A thin syringe needle is steadied by an arm on a round sliding rod. Nothing stops the rod from turning, and the arm would swing the needle aside. Design the piece on the rod's upper end that prevents this and keeps the rod from dropping out.

- Rod: hardened, 3 mm across, upright. At rest it ends 6 mm above the lower end of a pocket in the plate behind the needle.
- Pocket, from the rod's axis: side walls at ±5.25 mm, floor 3.75 mm in front, open to the rear. The plate's back lies 4.55 mm behind the axis, and nothing may stand out of it.
- The pocket is 37 mm high, with 1.6 mm corner radii. The rod must rise 29 mm.
- The needle lies 22 mm from the rod. Its eye may swing by 0.4 mm either way.
- It slides dry, with only the guide's own weight on it.
- 100 a year.

A small block that fills the pocket does both jobs: its flanks stop the turning, and its underside lands on the pocket's end. It is 10.4 × 7.4 mm, with 0.05 mm of play at each wall and at the floor. Between the side walls it can turn by 0.1 / 7.4 = 0.014 rad at most, which moves the needle's eye by about 0.3 mm.

It is 6 mm high, flush with the rod's end. That leaves 31 mm of the pocket for a stroke of 29. Its four corners have a radius of 2 mm, so that it seats flat on the pocket's end instead of riding on the 1.6 mm cutter radii.

The rod is too hard to drill or thread, so the collar is glued on. The hole is reamed to 3.05 mm for the adhesive, and 6 mm of length gives 57 mm² of joint for a few grams of load. I mill it from 6061-T6 bar and anodise it, for a hard face that slides dry.

The model, in CadQuery:

```python
"""Rod collar."""

import cadquery as cq

PLAY = 0.1
GUIDE_ROD_D = 3
GUIDE_COVER = (48, 3, 60)
UPPER_ROD_Z = (-36, 66)
COLLAR_POCKET = (10.5, 7.5)

ROD_SEAT = GUIDE_ROD_D + 0.05  # glued


def make_rod_collar():  # slides in its pocket, and keeps the upper guide from swinging
    high = UPPER_ROD_Z[1] - GUIDE_COVER[2]
    return (
        cq.Workplane("XY")
        .box(COLLAR_POCKET[0] - PLAY, COLLAR_POCKET[1] - PLAY, high, centered=(True, True, False))
        .edges("|Y")
        .fillet(2)
        .faces(">Z")
        .workplane(origin=(0, 0, high))
        .hole(ROD_SEAT)
    )


result = make_rod_collar()
```
